Carries the rear bearing, controller board and cable entry of a dry underwater motor pod, 69 across. Datum: rear seam, forward positive; angles about the axis.

- Rear cap: bore 62, then M60 × 0.75, 7.6 deep.
- Barrel: seam at 11.5; bore 65, then M64 × 0.75, 10 deep.
- Both joints: O-rings of 1.5 cord.
- Stator: 60 across, rear face at 21.5, end turns back to 16.3; notch 3.2 wide, 3.5 deep at 225°, outside radius 28.3. It must resist 4 N·m.
- Bearing: 22 × 7, from 13.5, on a spring needing 1.5.
- Board: 55 across, underside at 10, on a 1 thick thermal pad; M2.5 screws at radius 24: 45.4°, 140.7°, 209.3°, 304.6°.
- Motor leads: radius 25, 60° to 78°.
- Cable fitting: 90°, height 5.75, M8 × 0.75, O-ring 7 × 1, seat at radius 34.
- M4 leak-test plug: 115°, same height.
- Sea water, 3 bar; 300 a year.

Everything here hangs on one bulkhead, with the board's bay behind it and the end turns in front. I turn it from 6061 bar, bearing seat and front pilot together so the shaft stays centred, then mill both sides and the two ports.

The bearing sits in a 27 boss that stands up inside the end turns, which saves length. Under the board, a recess 0.8 deep squeezes the pad by a fifth, while four lugs set the board's height. An 8 × 13 window passes the leads.

A dog 3 wide is milled from a turned collar and enters the stator's notch. At 4 N·m it takes 4000 / 29.2 = 137 N on a root of 3 × 1.35, or 34 MPa in shear.

Both pilots have O-ring grooves 1.15 deep, which keep the sea off the fine threads. The cable port has a flat at radius 34 and an 8.5 bore with a chamfered mouth, so its O-ring enters without being cut. Wet faces are hard anodised.

The model, in CadQuery:

```python
"""Rear ring."""

import math
import cadquery as cq

LEAD_IN = 0.3
POD_D = 69
RING_Z = 14
BARREL_Z = 25.5
SEAM = 0.25  # chamfers that make the two rear seams
RELIEF_W = 1.1
RELIEF_DEPTH = 0.55
GLAND_W = 2
GLAND_DEPTH = 1.2
PILOT_PLAY = 0.1
PILOT_TAPER = 0.5
SHELL_PILOT_D, SHELL_THREAD_D, SHELL_PILOT_L, SHELL_SPIGOT_L, SHELL_GLAND_AT = 65, 64, 4.2, 10, 2.2
CAP_PILOT_D, CAP_THREAD_D, CAP_PILOT_L, CAP_SPIGOT_L, CAP_GLAND_AT = 62, 60, 3.6, 7.6, 1.7
DOG_W = 3
DOG_H = 2.5
DOG_D = 59.7
DOG_LEAD_IN = 0.5
STATOR_Z = BARREL_Z + SHELL_SPIGOT_L
SLOTS = 12
REAR_BEARING, REAR_BEARING_Z = (8, 22, 7), 27.5
SPRING_ROOM, BOSS_D, BOSS_TOP_Z = 1.5, 27, 34
HEAD_SEAT_D = 8
BAY_D, LUG_Z, PAD_ROOM, BULKHEAD_TOP_Z, WELL_D = 56, 24, 0.8, 28.5, 57
LUG_R, PAD_SEAT_D, MILLED_R = 3, 55.6, 3.2
PORT_Z = (RING_Z + BARREL_Z) / 2
PORT_AZIMUTH, PORT_THREAD, PORT_FLAT, PORT_GLAND_D, PORT_GLAND_L, PORT_MOUTH = 90, 8, 34, 8.5, 1.6, 0.4  # cable entry, whose mouth is wider than its radial O-ring
PLUG_AZIMUTH = 115
PLUG_THREAD = 4
PLUG_SEAT = 32
PLUG_GLAND_D = 6.5
SMALL_GLAND_DEPTH = 0.78
BOARD_SCREW = 2.5
BOARD_SCREWS = [(side * x, y) for x, y in ((13.5, 19.8), (18.5, -15.3)) for side in (1, -1)]
PORT_BEARING = 175  # bearings are angles in the board's plane: the cable comes in here
WINDOW_BEARING, WINDOW_R, WINDOW = 196, 23.4, (8, 13)  # through bulkhead and pad, for the motor's leads
SENSOR_BEARING = 205
BOARD_IN_RING = cq.Location((0, 0, 0), (0, 0, 1), PORT_AZIMUTH + PORT_BEARING - 180) * cq.Location((0, 0, 0), (0, 1, 0), 180)  # face down
DOG_AZIMUTH = PORT_AZIMUTH + PORT_BEARING - SENSOR_BEARING + 180 - 180 / SLOTS  # behind a tooth, across from the leads


def turned(*corners):
    """A half section through corners (diameter, height), revolved; a third number chamfers that corner."""
    points = []
    for i, (d, z, *size) in enumerate(corners):
        point = cq.Vector(d / 2, z)
        if not size:
            points.append(point)
            continue
        for d2, z2, *_ in (corners[i - 1], corners[(i + 1) % len(corners)]):
            side = cq.Vector(d2 / 2, z2) - point
            points.append(point + side.normalized() * size[0])
    return cq.Workplane("XZ", origin=(0, 0, -RING_Z)).polyline(points).close().revolve(360, (0, 0, 0), (0, 1, 0))


def band(d1, d2, z, width):
    """A groove or ring between two diameters, from z upward."""
    return turned((d1, z), (d2, z), (d2, z + width), (d1, z + width))


def gland(pilot_d, z):
    """The groove for an O-ring whose middle lies at z."""
    return band(pilot_d - 2 * GLAND_DEPTH, POD_D, z - GLAND_W / 2, GLAND_W)


def outer_relief(thread_d, z):
    return band(thread_d - 2 * RELIEF_DEPTH, thread_d + 0.4, z, RELIEF_W)


def radial(azimuth, radius):
    """A workplane in the rear ring's band, with +Z outward."""
    x, y = math.cos(math.radians(azimuth)), math.sin(math.radians(azimuth))
    return cq.Workplane(cq.Plane(origin=(radius * x, radius * y, PORT_Z - RING_Z), xDir=(0, 0, -1), normal=(x, y, 0)))


def ring_blank():
    """As turned, without the stator's dog."""
    low_pilot, high_pilot = CAP_PILOT_D - PILOT_PLAY, SHELL_PILOT_D - PILOT_PLAY
    foot, spring_z = RING_Z - CAP_SPIGOT_L, REAR_BEARING_Z - SPRING_ROOM
    return turned(
        (0, LUG_Z), (BAY_D, LUG_Z), (BAY_D, foot, LEAD_IN), (CAP_THREAD_D, foot, 0.5), (CAP_THREAD_D, RING_Z - CAP_PILOT_L),
        (low_pilot, RING_Z - CAP_PILOT_L, LEAD_IN), (low_pilot, RING_Z), (POD_D, RING_Z, SEAM), (POD_D, BARREL_Z, SEAM), (high_pilot, BARREL_Z),
        (high_pilot, BARREL_Z + SHELL_PILOT_L - PILOT_TAPER), (SHELL_THREAD_D, BARREL_Z + SHELL_PILOT_L), (SHELL_THREAD_D, STATOR_Z, 0.5),
        (WELL_D, STATOR_Z), (WELL_D, BULKHEAD_TOP_Z), (BOSS_D, BULKHEAD_TOP_Z), (BOSS_D, BOSS_TOP_Z),  # well for the end turns
        (REAR_BEARING[1], BOSS_TOP_Z, 0.5), (REAR_BEARING[1], spring_z), (0, spring_z),
    )


def stator_dog():
    """The piece of a collar that keeps the stator from turning."""
    top = STATOR_Z + DOG_H
    collar = turned((WELL_D, STATOR_Z), (DOG_D, STATOR_Z), (DOG_D, top, LEAD_IN), (WELL_D, top, LEAD_IN))
    return (
        cq.Workplane("XY")
        .box(POD_D / 2, DOG_W, DOG_H, centered=(False, True, False))
        .edges("|X and >Z").chamfer(DOG_LEAD_IN)
        .translate((0, 0, STATOR_Z - RING_Z))
        .rotate((0, 0, 0), (0, 0, 1), DOG_AZIMUTH)
        .intersect(collar)
    )


def pad_seat():
    """The outline of the thermal pad's recess, which leaves a lug under each board screw."""
    # the path of the cutter's centre, widened by the cutter's radius
    return (
        cq.Sketch()
        .circle(PAD_SEAT_D / 2 - MILLED_R)
        .push(BOARD_SCREWS).circle(LUG_R + MILLED_R, mode="s")
        .reset()
        .wires().offset(MILLED_R)
        .reset()
        .clean()
    )


LUG_FACE = cq.Plane(cq.Location((0, 0, LUG_Z - RING_Z)) * BOARD_IN_RING)  # the board's underside

ring = (
    ring_blank()
    .cut(gland(SHELL_PILOT_D, BARREL_Z + SHELL_GLAND_AT))
    .cut(gland(CAP_PILOT_D, RING_Z - CAP_GLAND_AT))
    .cut(outer_relief(SHELL_THREAD_D, BARREL_Z + SHELL_PILOT_L))
    .cut(outer_relief(CAP_THREAD_D, RING_Z - CAP_PILOT_L - RELIEF_W))
    .union(stator_dog())
)

recess = cq.Workplane(LUG_FACE).placeSketch(pad_seat()).extrude(-PAD_ROOM)
window = (
    cq.Workplane(LUG_FACE)
    .transformed(rotate=(0, 0, WINDOW_BEARING))
    .center(WINDOW_R, 0)
    .rect(*WINDOW)
    .extrude(LUG_Z - BULKHEAD_TOP_Z)
    .edges("|Z").fillet(MILLED_R)
)
screws = cq.Workplane(LUG_FACE).pushPoints(BOARD_SCREWS).circle(BOARD_SCREW / 2).extrude(LUG_Z - BULKHEAD_TOP_Z)
ring = ring.cut(recess).cut(window).cut(screws)

port = radial(PORT_AZIMUTH, PORT_FLAT)
mouth = cq.Solid.makeCone(
    PORT_GLAND_D / 2 + PORT_MOUTH, PORT_GLAND_D / 2, PORT_MOUTH, port.plane.origin, port.plane.zDir * -1
)
ring = (
    ring
    .cut(port.rect(2 * (BARREL_Z - RING_Z), POD_D).extrude(2))
    .cut(cq.Workplane(obj=mouth))
    .cut(port.circle(PORT_GLAND_D / 2).extrude(-PORT_GLAND_L))
    .cut(port.circle(PORT_THREAD / 2).extrude(-(PORT_FLAT - BAY_D / 2 + 0.5)))
)

plug = radial(PLUG_AZIMUTH, PLUG_SEAT)
ring = (
    ring
    .cut(plug.circle(HEAD_SEAT_D / 2).extrude(4))
    .cut(plug.circle(PLUG_GLAND_D / 2).extrude(-SMALL_GLAND_DEPTH))
    .cut(plug.circle(PLUG_THREAD / 2).extrude(-(PLUG_SEAT - BAY_D / 2 + 0.5)))
)

result = ring
```
